Beside a soldering iron, a needle that guides the wire hangs from a small arm, and a straight piece joins the two. The arm has a 3.1 mm hole, 9 mm long, with an M4 set screw at its middle; the hole leans 6.5° from upright, its lower end toward the iron. A 5 mm high collar with its own M3 set screw rests on top of the arm. The needle's link grips with a thumb screw 52 mm below the arm's middle, in a hole that ends 5 mm further down. Link and needle weigh 14 g and see up to 380 m/s², and a careless hand may push the needle's point, 98 mm below the arm's middle and 28 mm from there toward the iron, with 5 N. After each change of tip the needle must come back to the same height and aim. The place is warm and full of flux fume; 400 go into a year's robots.

The holes set a 3 mm rod, so what is left to settle is its material and how it finds its place again. I saw it from bright stainless rod, which needs no coating against flux, to 72 mm. That leaves 2 mm below the link and 3 mm above the collar, which the lean holds 0.5 mm off the arm at its middle.

A flat 0.4 mm deep runs 20 mm down from the top, past both set screws. The arm's screw turns the rod to its old aim. The collar stays on the flat and sets the height.

The flat also makes the weakest section, at the arm's underside, with a modulus of 2.2 mm³. A 5 N push on the needle's point, square to the flat and 96 mm further along the rod, gives about 220 MPa there, which cold-drawn rod survives without a lasting bend. In motion, 14 g at 380 m/s² pulls about as hard, but higher up.

The part in OpenSCAD (millimetres):

```openscad
// Needle rod; z = 0 is its lower end, 59 mm along the rod below the arm's middle.

$fn = 96;

rod_d = 3;
rod_l = 72;
rod_flat = [0.4, 20];  // depth, length

eps = 0.01;

difference() {
    cylinder(d = rod_d, h = rod_l);
    translate([rod_d / 2 - rod_flat[0], -rod_d, rod_l - rod_flat[1]])
        cube([rod_d, 2 * rod_d, rod_flat[1] + eps]);
}
```
